Each of three servo motors in a robot's elbow drives a keyed pinion. Please design the piece that holds the pinion on the shaft, hard against the shaft's shoulder.

Measured from the motor's face: the shaft is 24 mm in diameter and ends at 55 mm, with an M8 thread, 19 mm deep, in its end. The pinion's bore is also 24 mm and its hub ends at 62 mm, so the hub stands 7 mm past the shaft. The keyway in the hub reaches 15.3 mm from the axis. On one of the pinions the hub's end lies at the bottom of a recess, 33 mm in diameter and 20 mm deep.

The teeth are straight, so there is no steady thrust; the piece only has to keep the pinion from creeping. It runs in grease at up to 4,000 rpm. 3,000 a year.

This is a clamping disc that bridges a 24 mm bore and is pulled in by one screw in the shaft's end. At 3,000 a year I laser-cut it from C45 plate, then drill and countersink it in a jig.

The outside is 32 mm. It bears on a ring 4 mm wide round the bore and covers the keyway, which ends at radius 15.3. It also enters the 33 mm recess with 0.5 mm all round, so one disc serves all three pinions.

It is 8 mm thick. The countersink for an M8 screw is 4.45 mm deep and leaves 3.55 mm of straight 9 mm hole under it. The cone centres the disc, which the small gap in the recess needs, and the screw's head ends flush. Because the hub stands 7 mm past the shaft, the disc always presses on the hub and never on the shaft.

The part in FreeCAD (millimetres):

```python
"""Wrist end washer. z = 0 is its face on the pinion's hub, 62 mm from the motor's face; z points away from the motor, to the countersunk side."""

import FreeCAD as App
import Part
from FreeCAD import Vector

Z = Vector(0, 0, 1)
CLEARANCE = {3: 3.4, 4: 4.5, 5: 5.5, 6: 6.6, 8: 9, 10: 11, 12: 13.5, 16: 17.5, 20: 22}
SUNK_HEAD = {6: (13.4, 4), 8: (17.9, 5), 10: (22.4, 6), 12: (26.9, 8)}  # ISO 10642: head diameter, key


def countersunk(place, screw, depth):
    """A clearance hole for an ISO 10642 screw."""
    d, head = CLEARANCE[screw], SUNK_HEAD[screw][0]
    profile = [(0, -depth), (d / 2, -depth), (d / 2, (d - head) / 2), (head / 2, 0), (0, 0), (0, -depth)]
    face = Part.Face(Part.makePolygon([place + Vector(r, 0, z) for r, z in profile]))
    return face.revolve(place, Z, 360)


def end_washer(d, t, centre):
    disc = Part.makeCylinder(d / 2, t)
    return disc.cut(countersunk(Vector(0, 0, t), centre, t))


def make_wrist_end_washer():
    return end_washer(d=32, t=8, centre=8)


result = make_wrist_end_washer()
Part.show(result)
```
